We need a small holder for the pointer that reads a manipulator's height scale. It sits on the flat side of the lifting carriage, where there is an M3 thread.

Take that thread's axis and the carriage's side face as datums. The scale's near edge is 9 mm from the axis, and its face stands 3 mm above the side face. The pointer is a turned pin with a shank 3.02 mm in diameter and 1.7 mm long, then a shoulder and a 3.2 mm body 11.5 mm long. It must reach over the scale without touching it, with its tip 16.25 mm from the axis. The fitter has to be able to swing the tip onto a tick and fix it there. Only a stray finger loads it. Bakes reach 200 °C.

Swinging the tip onto a tick is easy if the holder is round and turns about its own screw. So this is a post, 9.5 mm in diameter and 8 mm high, with one M3 screw through its middle. Loosen, swing, tighten.

The diameter follows from the pin: its shoulder rests on the post 4.75 mm from the axis, and 11.5 mm more brings the tip to 16.25. The pin's hole lies 5.5 mm above the carriage, which keeps the 3.2 mm body 0.9 mm over the scale.

The screw's head sinks into a 6 mm counterbore, 4.2 mm deep. The wall left there is 1.75 mm, just more than the pin's shank, so the pressed pin never touches the head. The hole is reamed to 3 mm for a press fit, which needs no glue that a bake would spoil. 303 turns freely and stays bright without a coating.

CAD program (OpenSCAD, mm):

```openscad
// Pointer post.

$fn = 96;

BREAK = 0.3;
CLEARANCE = 3.4;    // M3
COUNTERBORE = 6.0;  // M3
POINTER_D = 9.5;
POINTER_L = 8;
POINTER_SINK = 4.2;
PIN_AT = 5.5;
PIN_SHANK_D = 3;
eps = 0.01;

// Upright cylinder with both rims chamfered.
module chamfered_cylinder(d, h, c) {
    rotate_extrude()
        polygon([
            [0, 0], [d / 2 - c, 0], [d / 2, c],
            [d / 2, h - c], [d / 2 - c, h], [0, h]
        ]);
}

difference() {
    chamfered_cylinder(POINTER_D, POINTER_L, BREAK);

    // Screw hole, counterbored from the top
    translate([0, 0, -eps])
        cylinder(d = CLEARANCE, h = POINTER_L + 2 * eps);
    translate([0, 0, POINTER_L - POINTER_SINK])
        cylinder(d = COUNTERBORE, h = POINTER_SINK + eps);

    // Pin hole, through the back wall only
    translate([0, 0, PIN_AT])
        rotate([-90, 0, 0])
            cylinder(d = PIN_SHANK_D, h = POINTER_D / 2 + eps);
}
```
